- Closes the front of a driverless pallet truck and comes off for service. 200 a year.
- Datum: floor z = 0, centre plane y = 0, x forward.
- Above it, the deck's edge lies at z = 1,157 out to y = ±226, then rises straight to 1,208 at ±390.
- Below it, the bumper's edge lies at z = 185 out to y = ±218, then rises to 255 at ±354.
- The chassis sides end in rolled edges at y = ±347; the cover slips in between them.
- Nothing may stand ahead of the bumper's face at x = 950. The frame behind reaches x = 862 at z = 355 to 375.
- A flush hatch, 380 x 94 mm with 9 mm corners, sits centred at z = 432.
- Hanging brackets are bonded inside, at y = 270 to 330 on both sides.
- Indoor use, with occasional knocks from people and trolleys.

This is a shallow shell about a metre high, wanted 200 times a year, so I vacuum-form it in ABS and trim it on a router. One male or female form is enough, as everything opens toward the back. The sides have 3° of draft and the long corners a 14 mm radius.

A flat 4 mm skin of this size would drum. I crown the middle by 12 mm over its 428 mm width and set it off from two side facets by a small step. The facets give the hanging brackets a plain surface to bond to.

At the foot the crown flares from x = 906 to 948, so that the chin meets the bumper's face without passing it. The trimmed edges follow the neighbours: in the middle they lie 6 mm below the deck's edge and 3 mm above the bumper. The hatch opening is 386 x 100 mm with 12 mm corners, which leaves 3 mm all round.

The model, in CadQuery:

```python
"""Nose cover."""

import math
import cadquery as cq

SIDES = (-1, 1)


def about_u(half):
    """A half outline, closed by its mirror image in the sketch's first axis."""
    return half + [(u, -v) for u, v in reversed(half) if v]


def about_v(half):
    return half + [(-u, v) for u, v in reversed(half) if u]


SKIN = 4
SLOPE = math.tan(math.radians(3))  # draft of the formed covers
NOSE_BACK, NOSE_HALF, NOSE_CREASE, NOSE_STEP, NOSE_ROUND = 815, 345, 234, 214, 14
NOSE_ROWS = [(188, 904, 932, 938, 948), (262, 873, 889, 894, 906), (1135, 846, 862, 867, 879), (1203, 842, 850, 853, 865)]  # z; x of edge, crease, step and crown
HATCH_W = 386
HATCH_H = 100
HATCH_Z = 432
HATCH_R = 12
NOSE_TRIM = [about_v([(226, 1151), (420, 1211), (420, 1250)]),
             *[[(s * 140, 160), (s * 430, 160), (s * 430, 300)] for s in SIDES]]


def at_x(x):
    """Workplane of (y, z) that looks toward the nose."""
    return cq.Workplane("YZ", origin=(x, 0, 0))


def at_z(z):
    return cq.Workplane("XY", origin=(0, 0, z))


def nose_form(inset, spare=0):
    """The nose cover as a solid, inset from its outside: a crowned middle between two facets, flaring to a chin."""
    rows = [list(row) for row in NOSE_ROWS]
    for end, inner in ((0, 1), (-1, -2)):
        rows[end] = [a + (a - b) * spare / abs(NOSE_ROWS[end][0] - NOSE_ROWS[inner][0]) for a, b in zip(NOSE_ROWS[end], NOSE_ROWS[inner])]
    plans = []
    for k, (z, edge, crease, step, crown) in enumerate(rows):
        back, half = NOSE_BACK - spare, NOSE_HALF - inset
        side = [(step - inset, NOSE_STEP), (crease - inset, NOSE_CREASE), (edge - inset, half - (edge - inset - NOSE_BACK) * SLOPE), (back, half + spare * SLOPE)]
        plan = (
            at_z(z - 0.2 * inset * (k < 2))
            .polyline(about_u(side))
            .threePointArc((crown - inset, 0), side[0])
            .close()
            .val()
        )
        corners = [v for v in plan.Vertices() if abs(abs(v.Y) - side[2][1]) < 0.01]
        plans.append(plan.fillet2D(NOSE_ROUND - inset, corners))
    return cq.Workplane(obj=cq.Solid.makeLoft(plans, True))


cover = nose_form(0).cut(nose_form(SKIN, 10))
for scrap in NOSE_TRIM:
    cover = cover.cut(at_x(NOSE_BACK).polyline(scrap).close().extrude(140))

hatch = (
    at_x(NOSE_BACK)
    .center(0, HATCH_Z)
    .rect(HATCH_W, HATCH_H)
    .extrude(140)
    .edges("|X")
    .fillet(HATCH_R)
)

result = cover.cut(hatch)
```
